- Holds the upright tube of a touch screen on the worktop of a laboratory machine.
- Tube: 30 outside, 2 wall. Datum: its axis, at the worktop's surface. The tube must come out again for transport.
- Worktop and backing plate are 6.66 thick together, with screw holes at x = ±40, y = ±22. M4 x 16 screws come up from below.
- Two 4 mm cables rise through a larger hole in the worktop at (26, 8) and must be led out neatly beside the tube.
- 55 mm is free behind the axis, 80 on the other sides.
- Load: a 100 N push on the screen, 305 above the worktop, in any direction.
- Wiped daily with ethanol, and in plain view.
- 200 a year.

A 100 N push at 305 mm tips the foot with about 30 N m. The block is 104 x 70. Tilting over its long edge, the far screws work at 57 mm, so each of the two takes about 270 N, little for M4.

I mill it from 6061-T6 plate, 20 thick, and anodise it black. The four M4 threads are blind, 11 deep from below, so their holes don't break through the top. The M4 x 16 screws reach 9.3 mm into them.

The tube stands in a 30.1 mm through bore and is clamped by one M8 set screw from the rear, where 20 mm of metal gives it a long thread. Loosening it frees the tube. A 12 mm hole passes both cables and leaves 6 mm of wall to the bore. Corners are R8 and the top edge R4, so a cloth slides over them.

The model, in FreeCAD:

```python
"""Pole foot."""

import FreeCAD as App
import Part
from FreeCAD import Vector

POLE_D = 30
FOOT = (104, 70, 20)
FOOT_R = 8
FOOT_EDGE = 4
CORD_HOLE = (26, 8, 12)  # x, y and diameter in the foot
PY = Vector(0, 1, 0)
SIDES = (-1, 1)
PITCH = {4: 0.7}


def grid(dx, dy, z):
    return [Vector(i * dx / 2, j * dy / 2, z) for i in SIDES for j in SIDES]


FOOT_SCREWS = grid(80, 44, 0)


def drilled(d, place, depth):
    """Blind holes that end in the drill's point."""
    point = Part.makeCone(d / 2, 0, 0.3 * d, place + Vector(0, 0, depth))
    return [Part.makeCylinder(d / 2, depth, place), point]


def tapped(d, place, depth):
    """Blind threads, drilled two pitches deeper."""
    drill = drilled(round(d - PITCH[d], 1), place, depth + 2 * PITCH[d])
    return drill + [Part.makeCylinder(d / 2, depth, place)]


def plate(w, d, t, r=2):
    piece = Part.makeBox(w, d, t, Vector(-w / 2, -d / 2, 0))
    corners = [e for e in piece.Edges if abs(e.CenterOfMass.z - t / 2) < 0.001]
    return piece.makeFillet(r, corners)


foot = plate(*FOOT, FOOT_R)
top_edges = [e for e in foot.Edges if abs(e.CenterOfMass.z - FOOT[2]) < 0.001]
foot = foot.makeFillet(FOOT_EDGE, top_edges)

# The pole and cord holes go right through
foot = foot.cut(Part.makeCylinder((POLE_D + 0.1) / 2, FOOT[2] + 2, Vector(0, 0, -1)))
foot = foot.cut(Part.makeCylinder(CORD_HOLE[2] / 2, FOOT[2] + 2, Vector(*CORD_HOLE[:2], -1)))
for place in FOOT_SCREWS:
    for tool in tapped(4, place, 11):
        foot = foot.cut(tool)

# The pole's screw comes in from the +y side
foot = foot.cut(Part.makeCylinder(4, FOOT[1] / 2 + 1, Vector(0, 0, FOOT[2] / 2), PY))

result = foot.removeSplitter()
Part.show(result)
```
